A crank in a toy dog's chest wags the tail through this link. Measure from the crank's axis, heights from the body's joint. The crank pin is 2.2 mm across on a 5.3 mm throw, with free height from 4.4 to 6.4 mm. The tail turns 69.5 mm behind on the middle line; its arm has a 1.65 mm hole at 15.5 mm radius, 0.3 to 1.7 mm high, which stands 66 mm back and 15.1 mm to the right in mid swing and moves 20° each way. Between them, 37.5 mm back, everything must pass a round waist opening of 9.2 mm radius centred at height 0. The waist rolls 10° each way, which moves the hole up and down by 2.7 mm, and a roof rib lies 9 mm high near the arm. A clutch limits the force to 1.6 N; 100,000 a year.

A light force over a long, crooked path suits bent wire: 1.2 mm stainless steel, which needs no plating and fits the 2 mm slot at the crank.

A straight link would cross the waist up to 10.9 mm off the middle, where the opening leaves about 7.5 mm at this height. So the wire runs straight for 52 mm, passes the waist, and only then bends 40° toward the arm. The bend lies 9 mm off the line of force: 1.6 N × 9 mm on 0.17 mm³ is about 85 MPa, which the wire bears easily.

The eye is 2.5 mm inside and closes over 280°. Its 0.8 mm gap is narrower than the pin. At the other end a hook drops through the arm. It would have to rise 6.7 mm to come free, but the roof rib stops the wire after 3 mm. The hook slides in its hole as the waist rolls.

The part in CadQuery (millimetres):

```python
"""Tail rod. An eye for the crank pin, a straight run through the waist, a bend behind it, and a hook for the tail lever.

The origin is the eye's centre at the wire's mid-height: on the crank pin, 5.4 mm above the body's joint. x runs back along the straight run, y to the right, z up."""

import math
import cadquery as cq

ROD_WIRE, ROD_EYE, ROD_EYE_ARC, ROD_RUN, ROD_BEND, ROD_BEND_R, ROD_END, ROD_HOOK = 1.2, 1.85, 280, 52.3, 40, 4, 14.7, 9.2


def polar(r, angle, about=(0, 0)):
    return (about[0] + r * math.cos(math.radians(angle)), about[1] + r * math.sin(math.radians(angle)))


ROD_KNEE = polar(ROD_BEND_R, ROD_BEND - 90, (ROD_RUN, ROD_BEND_R - ROD_EYE))
ROD_TIP = polar(ROD_END + ROD_WIRE, ROD_BEND, ROD_KNEE)

eye = polar(ROD_EYE, 270 - ROD_EYE_ARC)
path = (
    cq.Workplane("XY")
    .moveTo(*eye)
    .threePointArc(polar(ROD_EYE, 270 - ROD_EYE_ARC / 2), (0, -ROD_EYE))
    .lineTo(ROD_RUN, -ROD_EYE)
    .tangentArcPoint(ROD_KNEE, relative=False)
    .lineTo(*polar(ROD_END, ROD_BEND, ROD_KNEE))
    .tangentArcPoint((*ROD_TIP, -ROD_WIRE), relative=False)
    .polyline([(*ROD_TIP, -ROD_WIRE - ROD_HOOK)], includeCurrent=True)
    .wire()
)
start = cq.Plane(origin=(*eye, 0), xDir=(0, 0, 1), normal=(*polar(1, 360 - ROD_EYE_ARC), 0))
link = cq.Workplane(start).circle(ROD_WIRE / 2).sweep(path)

result = link
```
